- Closes the filling hole for gel beads on top of a toy cannon. A child opens it with one finger many times a day.
- Datum: the hinge axis, crosswise; distances back and up from it.
- Hinge: two facing sockets in the housing's halves, 2.2 mm across, 1.5 deep, 11.4 apart. The halves close round the lid from both sides.
- Hole: 11.4 wide, from 2.9 ahead of the axis to 26.1 behind it. The wall at its rear edge lies between 0 and 1.8 up.
- Below that edge, from 21.2 to 26.1 back, 15 mm of depth is free; a chute lies ahead of it.
- Opens to 125 degrees; stays shut when the car tips over with 10 g of beads.
- Always wet.
- 200,000 a year.

Opening many times a day calls for a latch that bends without tiring, so hinge, lid and latch are one moulding in PP.

The plate is 11.2 mm wide and 1.5 thick, and lies nearly flush. Pivots of 2 mm enter the sockets by 1.3. Toward the rear the plate steps up into a flap, whose underside stands 1.4 mm clear of the housing for a fingertip; a foot under it rests on the top.

The latch is a U with legs 1.1 mm thick that hangs in the free space behind the chute. The U gives a long spring in little depth. A nib on its free leg reaches 0.4 mm under the rear edge. Both its ramps lie about 22 degrees from the direction of pull, so a finger can open it as well as shut it.

The mould parts down the middle, so that pivots and latch draw sideways without slides.

CAD program (CadQuery, mm):

```python
"""Hopper lid, with its hinge axis at y = -12, z = 47.8 (y runs back, z up). Its latch is a U, whose nib clicks under the filler's rear edge; the ramp that lets go is steep, so a finger under the flap opens it."""

from math import hypot, radians, tan
import cadquery as cq

WALL = 1.2
TOP_W = 49
SHELL = 1.2
FLAP_U, FLAP_W, LID_X, LID_SEAT = (9, 27), 52.2, 5.6, 49.6
LID_PIVOT = (-12, 47.8)
LID_KNUCKLE = 1.7
LID_T = 1.5
FILLER_REAR = 14.1
LATCH_U = (9.6, 13.5)
LATCH_FOOT = 41.6
LATCH_T = 1.1
LATCH_X = 2.8
LATCH_CATCH = 0.4
LATCH_RAMP = 22
LID_PIN = 2


def lean(height, draft):
    return abs(height) * tan(radians(draft))


(u, w), r, (u0, u1), (f0, f1), t, low = LID_PIVOT, LID_KNUCKLE, LATCH_U, FLAP_U, LATCH_T, LID_SEAT + 0.02


def plate(x, by):
    """The plate's outline at x, moved inward all round."""
    knuckle, tip = r - 0.1 - by, 0.5 - by
    under, flap = w + r - LID_T + by, FLAP_W - WALL + by
    rib = flap - by - low
    slant = by * (hypot(0.4, rib) - 0.4) / rib  # the rib's rear face slopes
    return (
        cq.Workplane("YZ", origin=(x, 0, 0))
        .moveTo(f0 + by, w + r - by)
        .lineTo(u - 0.1, w + r - by)
        .tangentArcPoint((-knuckle, -knuckle))
        .lineTo(u - r + by, w - 0.1)
        .tangentArcPoint((knuckle, -knuckle))
        .lineTo(u + 0.1, w - r + by)
        .tangentArcPoint((knuckle, knuckle))
        .lineTo(u + r - by, under)
        .lineTo(f0 + 1.5 - by, under)
        .lineTo(f0 + 1.5 - by, flap)
        .lineTo(FILLER_REAR + 0.3 + by, flap)
        .lineTo(FILLER_REAR + 0.3 + by, low + by)
        .lineTo(FILLER_REAR + 1.8 - slant, low + by)
        .lineTo(FILLER_REAR + 2.2 - slant, flap)
        .lineTo(f1 - by, flap)
        .lineTo(f1 - by, FLAP_W - 0.5)
        .tangentArcPoint((-tip, tip))
        .lineTo(f0 + 0.5, FLAP_W - by)
        .tangentArcPoint((-tip, -tip))
        .close()
        .val()
    )


edge, rise = TOP_W - SHELL, 1 / tan(radians(LATCH_RAMP))
nib_u, nib_w, top = FILLER_REAR + LATCH_CATCH, edge - LATCH_CATCH * rise, edge + (FILLER_REAR - u1) * rise
latch = (
    cq.Workplane("YZ")
    .moveTo(u0, low)
    .lineTo(u0 + t, low)
    .lineTo(u0 + t, LATCH_FOOT + t + 0.8)
    .tangentArcPoint((0.8, -0.8))
    .lineTo(u1 - t - 0.8, LATCH_FOOT + t)
    .tangentArcPoint((0.8, 0.8))
    .lineTo(u1 - t, top)
    .lineTo(u1, top)
    .lineTo(nib_u, nib_w)
    .lineTo(nib_u, nib_w - 0.2)
    .lineTo(u1, nib_w - 2.6)
    .lineTo(u1, LATCH_FOOT + 1.9)
    .tangentArcPoint((-1.9, -1.9))
    .lineTo(u0 + 1.9, LATCH_FOOT)
    .tangentArcPoint((-1.9, 1.9))
    .close()
    .extrude(LATCH_X, both=True)
)
pin = cq.Workplane("YZ").center(u, w).circle(LID_PIN / 2).extrude(LID_X + 1.4, both=True)

half = cq.Solid.makeLoft([plate(0, 0), plate(LID_X, lean(LID_X, 0.55))], True)
lid = cq.Workplane(obj=half).mirror("YZ", union=True).union(latch).union(pin)

result = lid
```
